- Dark front panel of a delivery vehicle, round its lamps and sensors.
- Datum: the panel's middle.
- Fills an opening with round ends, 822 x 206 mm, in an ABS nose. The nose is curved and falls back 43 mm from the middle to the opening's ends; no gap may open there.
- Over the middle 528 mm the opening's lower edge is the 3 mm skin of a number plate's carrier, which stands 14 mm proud of the nose's middle.
- Two headlamps at x ±301: bodies 104 across, bezels 114. They are carried by a steel bulkhead behind.
- Two ultrasonic sensors at x ±193, 46 up: barrels 21.6, heads 30. They are held by the panel.
- A radar, 124 x 84, looks out through the middle.
- It may stand at most 10 mm proud of the nose's middle.
- Held from behind, without visible screws, on the same bulkhead; its face lies 105 mm behind the nose's middle. Sun, rain, stones, washing.
- 300 a year.

At 300 a year a panel of this size is cheapest thermoformed over one tool. Smoked acrylic, 3 mm, is coloured through, keeps its gloss in the sun and lets radar pass; the middle stays flat and plain for it.

At its back edge the outline is 820 x 204 mm, 1 mm clear of the opening all round; acrylic and ABS grow nearly alike. The nose falls back 43 mm at the ends, so the panel is a dish 63 mm deep whose flanks still reach behind the skin there. The flanks have 4° of draft to leave the tool, which widens the visible seam to 2 mm at the ends and about 5 mm above the middle. Below the middle the panel alone would leave a gap: the number plate's carrier stands 8 mm ahead of the rim, and 11 mm would be open between the back of its skin and the rim's rounded edge. So the nose's designer is asked for a strip of black closed-cell EPDM foam, 15 mm thick, 10 mm high and 520 mm long, stuck to the carrier's back, flush with the opening's edge; that leaves 5 mm, as above.

A raised rim, about 20 mm wide on top, surrounds a floor sunk by 10 mm, which shelters lamps and sensors and stiffens the sheet. Between its fillets the floor is 129 mm high and leaves 7.5 mm above and below the lamps' bezels.

Lamp holes are 106 mm: the lamps pass through with 1 mm of room and put no load on the acrylic. Sensor holes are 22 mm.

Four stand-offs, 98 mm long with an M5 thread, hold the panel. Their 30 mm flanges are bonded to the floor's back at x ±110, 40 mm above and below the middle and clear of the radar; screws through the bulkhead enter them from behind. The foam strip and the stand-offs are pieces of their own; the model below is the panel alone.

The part in build123d (millimetres):

```python
"""Fascia. The origin is the middle of its back edge, 63 behind the rim's front; z looks out of the nose and y is up.

FASCIA_Z, the constants that end in _Y or _FLOOR_Y, and the sensors' height of 491 count from the vehicle's origin, on the floor under its front axle."""

import functools
import math
from itertools import pairwise
from build123d import *

WALL = 3
FASCIA_W, FASCIA_H, FASCIA_Z = 820, 204, 445
FASCIA_RIM_Y, FASCIA_FLOOR_Y, FASCIA_BACK_Y, FASCIA_RIM_W = -388, -378, -325, 24
LAMP_X = 301
LAMP_BODY_D = 104
SONAR_HOLE = 22
FASCIA_SONAR = (193, 491)
CUT = Mode.SUBTRACT
SIDES = (1, -1)
UP = (0, 0, 1)
DOWN = (0, 0, -1)
RIGHT = (-1, 0, 0)


def tan(degrees):
    return math.tan(math.radians(degrees))


def facing(point, way, x_dir=None):
    """The place at point whose z looks along way."""
    return Location(Plane(tuple(point), x_dir=x_dir, z_dir=tuple(way)))


def way_of(place, local=UP):
    """Where a direction of a placed piece points."""
    return tuple(round(v, 6) for v in (place * Pos(local)).position - place.position)


def rod(d, start, end, place=Location()):
    """A cylinder along the z of place."""
    return place * Solid.make_cylinder(d / 2, end - start, Plane((0, 0, start)))


def drill(d, places, depth=12, above=3):
    """Holes into the part that is being built, against the z of each place."""
    add([rod(d, -depth, above, place) for place in places], mode=CUT)


def shifted(points, distance):
    """An open polyline moved to its left."""
    ways = [(Vector(b) - Vector(a)).normalized() for a, b in pairwise(points)]
    lefts = [Vector(-w.Y, w.X) for w in ways]
    mitres = [lefts[0], *((a + b) / (1 + a.dot(b)) for a, b in pairwise(lefts)), lefts[-1]]
    return [(p[0] + distance * m.X, p[1] + distance * m.Y) for p, m in zip(points, mitres)]


def outline(points):
    """A face through (x, y) or (x, y, corner radius)."""
    with BuildSketch(mode=Mode.PRIVATE) as sketch:
        ring = [p[:2] for p in points]
        clockwise = sum((b[0] - a[0]) * (b[1] + a[1]) for a, b in zip(ring, ring[1:] + ring[:1])) > 0
        Polygon(*(ring[::-1] if clockwise else ring), align=None)
        for x, y, radius in (p for p in points if len(p) > 2 and p[2]):
            fillet(sketch.vertices().sort_by_distance((x, y, 0))[0], radius)
    return sketch.sketch


FASCIA_DEPTH, FASCIA_DISH = FASCIA_BACK_Y - FASCIA_RIM_Y, FASCIA_FLOOR_Y - FASCIA_RIM_Y
FASCIA_SONARS = [facing((s * FASCIA_SONAR[0], FASCIA_SONAR[1] - FASCIA_Z, FASCIA_DEPTH - FASCIA_DISH), UP) for s in SIDES]


def fascia_body(inset, below=0):
    """The solid fascia, face up: a stadium with a raised rim round a sunken floor."""
    r, floor = FASCIA_H / 2, FASCIA_DEPTH - FASCIA_DISH
    line = [(r + below * tan(4), -below), (r - FASCIA_DEPTH * tan(4), FASCIA_DEPTH), (r - FASCIA_RIM_W, FASCIA_DEPTH), (r - FASCIA_RIM_W - 1.2 * FASCIA_DISH, floor), (0, floor)]
    foot, crest, lip, hollow, middle = shifted(line, inset)
    section = outline([foot, (*crest, 10 - inset), (*lip, 7 - inset), (*hollow, 4 + inset), middle, (0, foot[1])])
    straight = FASCIA_W - FASCIA_H
    with BuildPart(mode=Mode.PRIVATE) as body:
        for turn in (0, 180):
            end = Rot(0, 0, turn) * Pos(straight / 2, 0, 0)
            revolve(end * (Plane.YZ * section), Axis(end.position, DOWN), 180)
            extrude(end * (Plane.YZ * section), straight, dir=way_of(end, RIGHT))
    return body.part


FASCIA_MIDDLE = Pos(0, 0, FASCIA_DEPTH - FASCIA_DISH)


@functools.cache
def make_fascia():
    with BuildPart() as fascia:
        add(fascia_body(0, 5))
        add(fascia_body(WALL, 10), mode=CUT)
        split(bisect_by=Plane.XY)
        drill(LAMP_BODY_D + 2, [FASCIA_MIDDLE * Pos(s * LAMP_X, 0) for s in SIDES], 5, 1)
        drill(SONAR_HOLE, FASCIA_SONARS, 5, 1)
    return fascia.part


result = make_fascia()
```
